Job: hold the fixed half of a 50 A battery plug upright beside the place where a cassette is lowered in, so that the two halves meet by themselves.

Datum is the floor plate's top, the plug's centre line, and the plane on which the plug is mounted. The plug hangs on two rubber well nuts, which let it float. They need 8 mm holes, 19 apart and 65 up. The plug reaches from 44.5 to 92.5 up, and its leads leave downward in front of the mounting plane. The floor has M5 threads 12 to either side, 22 behind that plane. On one side another part stands 28 from the centre line; behind, 100 mm are free.

A badly aimed cassette can push the plug's top back with 50 N. Indoors; one per vehicle, 80 vehicles a year.

An angle from 3 mm S235, laser-cut and bent once, is enough. The foot points backward, away from the cassette, so the leads have free room in front and the screws can be reached from above.

The upright is 75 high. That leaves metal above the holes at 65, and the plug's mating end stands free over it. It is 44 wide, so 6 remain to the part beside it.

Pushed with 50 N at 92.5, the upright sees about 4.5 N m at its foot: 4,500 / 66 = 68 MPa. Between the screw holes the foot sees up to 4,500 / 48 = 94 MPa. It springs back, and the plug stays where it was set.

The foot is 34 long. Its two holes are 6 for M5 screws, so the bracket can be shifted by half a millimetre before they are tightened. The rubber nuts take up the rest. The finish is zinc plating.

The model, in FreeCAD:

```python
"""Plug bracket."""

import math
import FreeCAD as App
import Part
from FreeCAD import Vector

SIDES = (-1, 1)
UP = Vector(0, 0, 1)
RIGHT = Vector(0, 1, 0)
CLEAR = {3: 3.4, 4: 4.5, 5: 5.5, 6: 6.6, 8: 9, 10: 11}
BRACKET_T = 3
PLUG_Z = 85
PLUG_PITCH = 19
PLUG_HOLE_Z = 20
WELL_NUT_D = 8
PLUG_BRACKET_W, PLUG_BRACKET_FOOT = 44, 34
PLUG_BRACKET_SCREWS = [Vector(x, -22, 0) for x in (-12, 12)]
WELL_NUTS = [Vector(side * PLUG_PITCH / 2, 0, PLUG_Z - PLUG_HOLE_Z) for side in SIDES]


def rod(d, low, high, point, axis=UP):
    return Part.makeCylinder(d / 2, high - low, point + axis * low, axis)


def pierce(shape, d, points, axis=UP, depth=6):
    return shape.cut([rod(d, -depth, depth, point, axis) for point in points])


def angle_strip(height, foot, width, t):
    """An upright and a foot of sheet metal, bent on an inner radius of t, with their outer faces on y = 0 and z = 0."""
    radius = 2 * t
    at = lambda y, z: Vector(-width / 2, y, z)

    def bend(r):
        """The quarter turn of radius r, from the upright to the foot."""
        middle = r * math.sqrt(0.5)
        return Part.Arc(at(r - radius, radius), at(middle - radius, radius - middle), at(-radius, radius - r)).toShape()

    line = lambda a, b: Part.LineSegment(at(*a), at(*b)).toShape()
    profile = Part.Wire([
        line((0, height), (0, radius)),
        bend(radius),
        line((-radius, 0), (-foot, 0)),
        line((-foot, 0), (-foot, t)),
        line((-foot, t), (-radius, t)),
        bend(radius - t),
        line((-t, radius), (-t, height)),
        line((-t, height), (0, height)),
    ])
    return Part.Face(profile).extrude(Vector(width, 0, 0))


bracket = angle_strip(PLUG_Z - 10, PLUG_BRACKET_FOOT, PLUG_BRACKET_W, BRACKET_T)
bracket = pierce(bracket, CLEAR[5] + 0.5, PLUG_BRACKET_SCREWS)
bracket = pierce(bracket, WELL_NUT_D, WELL_NUTS, RIGHT)

result = bracket
Part.show(result)
```
